In a robot's finger, a small coupling makes the second bone bend along with the first, without a motor of its own. It joins two hardened pins of 2 mm diameter, 45.9 mm apart, and must turn freely on both. The room between the bones beside it is 1.7 mm wide. With the finger stretched and its clutch about to slip, the coupling is pulled with 220 N. It works unlubricated in a dry hall, and hands are washed down with cleaner at times. Each robot has eight, and 100 robots are built a year.

Only a flat strip fits into 1.7 mm, so the link is 1.2 mm sheet, with 0.5 mm left as play. Stainless 304 stands the cleaner without a coating that would wear off at the pins.

Between the eyes the bar is 2 mm wide: 220 N over 2.4 mm² is 92 MPa, under half of what 304 yields at. The eyes are 4.4 mm across and leave about 1.2 mm of metal on each side of the hole, slightly more section than the bar.

The outline is cut by laser. The holes decide how evenly the fingers close, so they are drilled in a jig to 2.05 mm, which turns freely on a 2 mm pin. Tumbling takes off the burrs.

The part in build123d (millimetres):

```python
"""Finger first link."""

from collections import namedtuple
from functools import cache
from build123d import *

CUT = Mode.SUBTRACT
Digit = namedtuple("Digit", "first second tip")
FINGER = Digit(47, 25, 29)
KNUCKLE_PIN, MIDDLE_PIN, PROXIMAL_PIN, DISTAL_PIN = (3.9, 2.6), (2.2, -4.8), (3.2, 1.8), (1.3, -4.2)  # the links' pins, from their joints
LINK_T = 1.2


def link_ends(d, second):
    """The pins of the crossed link that bends the second joint with the first, or the third with the second."""
    ends = ((d.first, PROXIMAL_PIN), (d.first + d.second, DISTAL_PIN)) if second else ((0, KNUCKLE_PIN), (d.first, MIDDLE_PIN))
    return [Vector(joint + x, 0, z) for joint, (x, z) in ends]


def link_length(d, second):
    a, b = link_ends(d, second)
    return (b - a).length


@cache
def make_finger_link(d, second):
    length = link_length(d, second)
    with BuildPart() as part:
        with BuildSketch():
            with Locations((0, 0), (length, 0)):
                Circle(2.2)
            with Locations((length / 2, 0)):
                Rectangle(length, 2)
            with Locations((0, 0), (length, 0)):
                Circle(1.025, mode=CUT)
        extrude(amount=LINK_T)
    return part.part


result = make_finger_link(FINGER, False)
```
